Please design the stand for a 260 g lidar inside a mobile robot's base. It sits on a flat electronics tray and sets the scanner's height.

Measured from the lidar's vertical axis and the tray's top:
- The lidar's underside is 31 up. It is 76 across, with four M3 threads on a 48 × 20 pattern (48 across the robot).
- Its two cables, up to 5 mm and with plugs on, leave from the middle of its underside.
- The tray has M4 nuts 56 either side of the axis, across the robot.
- The tray has a 64 × 36 opening under the lidar. Through it a long screwdriver must reach the M3 screws when the base is closed.

The air inside can be damp. Yearly need: 500.

A bridge over the tray's opening does the job: a hat section in 1.5 mm DC01, laser-cut, bent four times, tumbled and zinc-plated against the damp.

The top is 90 wide and 56 deep, 31 above the tray. The legs are 87 apart inside, so they stand clear of the 64 opening and of the screwdriver. Feet of 19 mm reach out past the lidar, which puts their 4.5 holes, at 56, where a driver comes straight down.

The lidar's screws go up through four 3.4 holes. A 32 hole in the middle passes the plugs, and still leaves 8 mm of sheet to each screw hole.

CAD program (OpenSCAD, mm):

```openscad
// Lidar bracket.

$fn = 96;

// clearance holes
CLEAR_3 = 3.4;
CLEAR_4 = 4.5;
BRACKET_T = 1.5;
TRAY_Z = 195;
TRAY_T = 2;
TRAY_TOP = TRAY_Z + TRAY_T;
LIDAR_Z = 228;
LIDAR_SCREWS = [48, 20];
LIDAR_BRACKET = [90, 56];
LIDAR_FOOT_X = 56;
HEIGHT = LIDAR_Z - TRAY_TOP;
eps = 0.1;

function corners(w, h, x = 0, y = 0) =
    [for (j = [-1, 1], i = [1, -1]) [x + i * w / 2, y + j * h / 2]];

function pair(x, y = 0) = [[x, y], [-x, y]];

// Round holes through the whole height of the bracket.
module holes(d, spots) {
    for (p = spots)
        translate([p[0], p[1], -eps])
            cylinder(d = d, h = HEIGHT + 2 * eps);
}

function heading(a, b) = atan2(b[1] - a[1], b[0] - a[0]);
function left(angle) = [-sin(angle), cos(angle)];

// One side of a bent strip, offset to the left of its middle line;
// radius is that of the middle line in the bends.
function side(points, radius, offs) =
    let (
        last = len(points) - 1,
        ways = [for (k = [0 : last - 1]) heading(points[k], points[k + 1])],
        steps = ceil($fn / 4)
    )
    concat(
        [points[0] + left(ways[0]) * offs],
        [for (k = [1 : last - 1])
            let (
                turn = ways[k] - ways[k - 1],
                s = sign(turn),
                centre = points[k]
                    + (left(ways[k - 1]) + left(ways[k])) * s * radius / (1 + cos(turn))
            )
            for (i = [0 : steps])
                centre + left(ways[k - 1] + turn * i / steps) * (offs - s * radius)],
        [points[last] + left(ways[last - 1]) * offs]
    );

// The section of a strip of thickness t, whose middle follows the points, bent to the inside radius r.
module bent(points, t, r) {
    upper = side(points, r + t / 2, t / 2);
    lower = side(points, r + t / 2, -t / 2);
    polygon(concat(upper, [for (i = [len(lower) - 1 : -1 : 0]) lower[i]]));
}

// Middle line of a hat section: outside width and height, feet standing out by foot.
function hat(width, height, foot, t) =
    let (x = (width - t) / 2)
    [
        [-width / 2 - foot, t / 2], [-x, t / 2], [-x, height - t / 2],
        [x, height - t / 2], [x, t / 2], [width / 2 + foot, t / 2]
    ];

difference() {
    rotate([90, 0, 0])
        linear_extrude(height = LIDAR_BRACKET[1], center = true)
            bent(hat(LIDAR_BRACKET[0], HEIGHT, 19, BRACKET_T), BRACKET_T, BRACKET_T);
    holes(CLEAR_3, corners(LIDAR_SCREWS[0], LIDAR_SCREWS[1]));
    holes(32, [[0, 0]]); // passes its plugs
    holes(CLEAR_4, pair(LIDAR_FOOT_X));
}
```
